Your part is the top member of a stand's end frame. It joins two upright legs of 40 mm square tube and carries one side wall of the cabinet above.

The frame is 700 mm deep outside, with the corners flush and closed. From the middle of the rail, the wall has two captive M8 threads in its flat underside, 250 forward and 250 back, on the rail's centreline. The screws are M8 x 20, with 13 mm heads, 16 mm washers and a 6 mm key, and go in from below. No head may stand out where knees pass. The wall is a weldment, so its threads can be up to 1 mm off.

Worst load: 1,300 N down. Indoor use, ethanol wipes. Two to a bench, 1,200 a year.

Matching the legs' 40 mm square section lets the corners be mitred, which closes the tube ends without caps. I saw stock S235 tube with a 1.5 wall to 700 mm over the long side, then drill and weld it.

If the whole 1,300 N came at mid-span, between leg centres 660 apart, the stress would be 1,300 x 660 / 4 / 2,750 = 78 MPa, a third of yield.

A 20 mm screw cannot cross a 40 mm tube, and a long one would crush it. So the heads go inside: each screw has a 10 mm hole in the upper wall, and right below it a 25 mm hole that lets washer, head and key through. The washer bears on the inside of the upper wall. The 10 mm hole gives an M8 screw 1 mm of play to each side for the cabinet's errors. The access holes take plugs.

CAD program (OpenSCAD, mm):

```openscad
// Top rail. It lies along x with its middle at the origin, and its upper wall is at -y.

$fn = 96;

TUBE = 40;
TUBE_WALL = 1.5;
TUBE_R = 3;
STAND_D = 700;
TOP_BOLT = 250;
ACCESS = 25;  // capped holes for the key
LOOSE_8 = 10;  // for M8 screws that go into a weldment

length = STAND_D;
eps = 0.01;

module profile() {
    core = TUBE - 2 * TUBE_R;
    difference() {
        offset(r = TUBE_R) square(core, center = true);
        offset(r = TUBE_R - TUBE_WALL) square(core, center = true);
    }
}

// The room between the mitres, longest at the -y wall.
module mitred() {
    mid = (length - TUBE) / 2;
    linear_extrude(TUBE + 2, center = true)
        polygon([
            [-mid - TUBE, -TUBE],
            [mid + TUBE, -TUBE],
            [mid - TUBE, TUBE],
            [-mid + TUBE, TUBE]
        ]);
}

// A hole in the wall on the side way (1 or -1) of y.
module hole(x, way, d, depth = 4) {
    translate([x, way * TUBE / 2, 0])
        rotate([90, 0, 0])
            cylinder(d = d, h = 2 * depth, center = true);
}

// A bolt's hole in one wall, and the hole for its key in the other.
module bolted(x, way, d) {
    hole(x, way, d);
    hole(x, -way, ACCESS);
}

difference() {
    intersection() {
        rotate([90, 0, 90])
            linear_extrude(length + 2 * eps, center = true)
                profile();
        mitred();
    }
    for (x = [-TOP_BOLT, TOP_BOLT])
        bolted(x, -1, LOOSE_8);
}
```
